The sloping console of our drink machine will later hold a 7 inch touch screen. Its front panel, of which we need one, must have a 166 x 103 mm opening for the screen's back, centred sideways.

The panel rises at 52.5° and is 120 mm long up the slope, from a free lower edge to the corner with the next panel. Two side cheeks, 3 mm thick and 206 mm apart inside, have notches 3 mm deep from 10 to 110 mm up the slope.

A separate rib, 3 mm thick and 10 mm deep, is glued on edge behind the panel from cheek to cheek, 2 to 5 mm above the lower edge. Someone may press on the middle of the edge below the opening with 50 N, square to the panel. It is used indoors.

The opening takes 103 of the 120 mm, which leaves 17 mm to share. I put 7 mm below and 10 mm above; the sides keep 20 mm each between opening and cheek.

The lower bar is the weak place. By itself, 7 x 3 mm over 166 mm would see 50 x 166/4/10.5 = 198 MPa, far above the 40 MPa or so that birch plywood bears. Glued to the rib it works as a T section with a modulus of about 102 mm³. Over the full 206 mm between the cheeks that gives 2,575/102 = 25 MPa, so the glue line to the rib matters.

One 100 mm tab on each side goes through the cheek and holds the frame along most of its height. Laser-cutting from 3 mm birch plywood makes outline and opening in one go.

CAD program (build123d, mm):

```python
"""Bezel. y runs up the slope from the lower edge, and the front face is at z = 3.
x = 0 is the middle of the machine's base, 144 mm to the right of the panel's own middle."""

from build123d import *

T = 3
CONSOLE_LEFT, CONSOLE_W = -250, 212
CONSOLE_RIGHT = CONSOLE_LEFT + CONSOLE_W
BEZEL_H = 120
WINDOW_W, WINDOW_H, WINDOW_SILL = 166, 103, 7
BEZEL_TABS = [(10, 110)]
CUT = Mode.SUBTRACT


def patch(x0, x1, y0, y1, mode=Mode.ADD):
    with Locations(((x0 + x1) / 2, (y0 + y1) / 2)):
        Rectangle(abs(x1 - x0), abs(y1 - y0), mode=mode)


def tabs(spans, *edges, upright=False, longer=0, wider=0, mode=Mode.ADD):
    """Tabs one thickness wide, from each edge on; their spans run along x, or along y if upright."""
    for edge in edges:
        for start, end in spans:
            along, across = (start - longer / 2, end + longer / 2), (edge - wider / 2, edge + T + wider / 2)
            patch(*(across + along if upright else along + across), mode)


def between(left, right, y0, y1, spans):
    """A panel that stands between two sides and is tabbed through both."""
    patch(left + T, right - T, y0, y1)
    tabs(spans, left, right - T, upright=True)


with BuildPart() as bezel:
    with BuildSketch():
        between(CONSOLE_LEFT, CONSOLE_RIGHT, 0, BEZEL_H, BEZEL_TABS)
        with Locations((CONSOLE_LEFT + CONSOLE_W / 2, WINDOW_SILL + WINDOW_H / 2)):
            Rectangle(WINDOW_W, WINDOW_H, mode=CUT)
    extrude(amount=T)

result = bezel.part
```
